Two upright flanks carry a humanoid robot's shoulders on its torso base. One part, please, for both flanks; the right one may be turned about the vertical.

Heights are from the base's top face; y is from the middle, forward or rearward.
- Base below and shoulder beam above, 291 mm apart: M4 screws at y = -32, 0 and 32 in both.
- Equipment panels on the front and rear edges, which lie 100 mm apart: M4 screws at heights 60, 172 and 254 in front, 172 and 254 behind.
- A 60 mm fan on the outer face, centred at height 228, M4 holes 50 mm apart, air passage 57 mm.
- Outer shells: M4 screws into the outer face at y = ±26, heights 36 and 275.
- Load: each shoulder drive can twist the beam fore and aft with 60 N m.

Air passes between the inside and the shell. 100 a year, used indoors.

All the neighbours screw into edges or the outer face, so this is a flat plate with many threads: 6061, milled, 291 × 100 × 8 mm. At 8 mm an M4 thread in the edge keeps 2 mm of metal on each side.

The shoulder's 60 N m, taken by screws 64 mm apart, pulls with about 940 N, which an M4 carries easily.

To serve both flanks the plate is the same front and back. Both edges get the front panel's three threads, and the rear panel simply leaves one unused. That saves a second set-up sheet and a mix-up at the bench.

A 57 mm hole opens the fan's full passage. Below it a window of 64 × 128 mm with 16 mm corners saves weight. The 18 mm strips beside it hold the panel threads, which run 12 mm deep.

CAD program (FreeCAD, mm):

```python
"""Torso side, drawn as the left one: the base's top face lies at z = 34, the front at -y, and x points outward. Turned back to front, it serves both sides."""

import math
import FreeCAD as App
import Part
from FreeCAD import Vector

PITCH = {2: 0.4, 2.5: 0.45, 3: 0.5, 4: 0.7, 5: 0.8, 6: 1, 8: 1.25}
BASE_Z = (20, 34)
SIDE_X = (104, 112)
SIDE_HALF = 50
BEAM_Z = (325, 335)
PANEL_T = 4
FAN_Z, FAN, FAN_T, FAN_PITCH = 262, 60, 15, 50
X, Y, Z = Vector(1, 0, 0), Vector(0, 1, 0), Vector(0, 0, 1)
SIDES = (1, -1)


def holes(places, d, depth):
    """Cylinders that start at each place's point and run against its outward direction."""
    return [Part.makeCylinder(d / 2, depth, point, way * -1) for point, way in places]


def tapped(places, thread, grip=0):
    """Threads for screws whose heads stand at places, and which first pass through grip: blind in the edges, right through the plate from its outer face."""
    return holes([(point - way * grip, way) for point, way in places], thread, math.ceil(2.2 * thread + 4 * PITCH[thread]))


def block(x, y, z):
    """A box between pairs of x, y and z."""
    return Part.makeBox(x[1] - x[0], y[1] - y[0], z[1] - z[0], Vector(x[0], y[0], z[0]))


SIDE_MID = sum(SIDE_X) / 2
FAN_PLACE = (Vector(SIDE_X[1], 0, FAN_Z), X)
FAN_SCREWS = [(Vector(SIDE_X[1] + FAN_T, a * FAN_PITCH / 2, FAN_Z + b * FAN_PITCH / 2), X) for a in SIDES for b in SIDES]


def side_screws(s):
    """From the base, the beam, the front panel and the rear panel into the side plate on side s."""
    x, y = s * SIDE_MID, SIDE_HALF + PANEL_T
    return ([(Vector(x, v, BASE_Z[0]), Z * -1) for v in (-32, 0, 32)], [(Vector(x, v, BEAM_Z[1]), Z) for v in (-32, 0, 32)],
            [(Vector(x, -y, z), Y * -1) for z in (94, 206, 288)], [(Vector(x, y, z), Y) for z in (206, 288)])


def torso_shell_screws(half, s):
    """Into the side plate on side s."""
    return [(Vector(s * (SIDE_X[1] + 3), -half * 26, z), X * s) for z in (70, 309)]


side = block(SIDE_X, (-SIDE_HALF, SIDE_HALF), (BASE_Z[1], BEAM_Z[0]))
window = block(SIDE_X, (-32, 32), (86, 214))
window = window.makeFillet(16, [e for e in window.Edges if e.BoundBox.XLength > 1])

base, beam, front, _ = side_screws(1)
turned = [(Vector(-p.x, -p.y, p.z), way * -1) for p, way in side_screws(-1)[2]]

cuts = [window]
cuts += holes([FAN_PLACE], FAN - 3, 8)
cuts += tapped(FAN_SCREWS, 4, FAN_T)
cuts += tapped(base, 4, 14)
cuts += tapped(beam, 4, 10)
cuts += tapped(front + turned, 4, PANEL_T)
cuts += tapped([p for half in SIDES for p in torso_shell_screws(half, 1)], 4, 3)

result = side.cut(cuts)
Part.show(result)
```
